A small gearbox in a robot gripper uses the same wheel in its first and second stages, so I need one design for both: two per gripper, 1,200 a year.

Taking the wheel's axis and the shaft's shoulder as datum:
- Shaft: a seat of 6.02 mm, ending at the shoulder in a 0.5 mm radius. The wheel stays on it for life and must not creep.
- Key: 2 x 2 x 4.8 mm with round ends, standing 0.8 mm out of the seat, its middle 2.5 mm from the shoulder.
- Mating pinion: 17 teeth, module 0.5, 20°, with its axis 20.25 mm away.
- Axial room between neighbouring parts: 6 mm.

The slower wheel carries 1.4 N m at 318 rpm. The faster one runs at 1,200 rpm with about a quarter of that torque. Both reverse at every grip, in grease. Low inertia helps, since the drive stops hard.

The centre distance fixes 64 teeth: 2 x 20.25 / 0.5 - 17. The slower stage sizes the wheel, with 1.4 / 0.016 = 88 N at the teeth. On a 5 mm face that is about 80 MPa of bending (form factor 0.43), modest for case-hardened 16MnCr5. The wheel is turned, drilled, broached, hobbed, hardened and ground in the bore.

- At 5 mm thick it leaves 1 mm of the axial room for its neighbours.
- A 6 mm bore on the 6.02 mm seat is a press fit, which stops creep. The key could carry the torque alone: 467 N on 2.8 x 0.8 mm is about 210 MPa.
- Both ends of the bore have 0.6 mm lead-ins. They clear the shoulder's 0.5 mm radius, and the wheel can go on either way round.
- Six 6 mm holes on a 20 mm circle cut inertia and leave 2.4 mm under the teeth.

CAD program (CadQuery, mm):

```python
"""Intermediate wheel."""

import math
import cadquery as cq

PRESSURE, BACKLASH = 20, 0.04
WHEEL = (0.5, 64)


def step(start, distance, angle):
    return (start[0] + distance * math.cos(math.radians(angle)), start[1] + distance * math.sin(math.radians(angle)))


def tip_d(gear):
    return gear[0] * (gear[1] + 2)


def root_d(gear):
    return gear[0] * (gear[1] - 2.5)


WHEEL_T = 5
WHEEL_BORE = 6
WHEEL_LEAD = 0.6
SMALL_KEY = (2, 4.8, 1.2, 1)
WHEEL_HOLES = (10, 6, 6)


def gear_outline(gear):
    """Involute teeth, the first on +X."""
    module, teeth = gear
    pitch = module * teeth / 2
    base, root, tip = pitch * math.cos(math.radians(PRESSURE)), root_d(gear) / 2, tip_d(gear) / 2
    involute = lambda r: math.sqrt((r / base) ** 2 - 1) - math.acos(base / r)
    half = lambda r: math.degrees((math.pi * module / 2 - BACKLASH) / (2 * pitch) + involute(pitch) - involute(max(r, base)))
    start = max(root, base)
    middle = (start + tip) / 2
    floor = root - 0.001
    turn = 360 / teeth

    outline = cq.Workplane("XY").moveTo(*step((0, 0), floor, -half(start)))
    for k in range(teeth):
        at = lambda r, side: step((0, 0), r, k * turn + side * half(r))
        outline = (
            outline.lineTo(*at(start, -1))
            .threePointArc(at(middle, -1), at(tip, -1))
            .lineTo(*at(tip, 1))
            .threePointArc(at(middle, 1), at(start, 1))
            .lineTo(*step((0, 0), floor, k * turn + half(start)))
            .threePointArc(
                step((0, 0), floor, (k + 0.5) * turn),
                step((0, 0), floor, (k + 1) * turn - half(start)),
            )
        )
    return outline.close()


# bore with a lead at both ends
reach = WHEEL_BORE / 2 + WHEEL_LEAD
wheel = (
    gear_outline(WHEEL)
    .extrude(WHEEL_T)
    .faces(">Z")
    .workplane(origin=(0, 0, 0))
    .hole(WHEEL_BORE)
    .faces("|Z")
    .edges(cq.selectors.BoxSelector((-reach, -reach, -1), (reach, reach, WHEEL_T + 1), boundingbox=True))
    .chamfer(WHEEL_LEAD)
)

# keyway
key_reach = WHEEL_BORE / 2 + SMALL_KEY[3]
wheel = wheel.cut(
    cq.Workplane("XY").moveTo(key_reach / 2, 0).rect(key_reach, SMALL_KEY[0]).extrude(WHEEL_T)
)

# lightening holes
wheel = (
    wheel.faces(">Z")
    .workplane(origin=(0, 0, 0))
    .polarArray(WHEEL_HOLES[0], 30, 360, WHEEL_HOLES[2])
    .hole(WHEEL_HOLES[1])
)

result = wheel
```
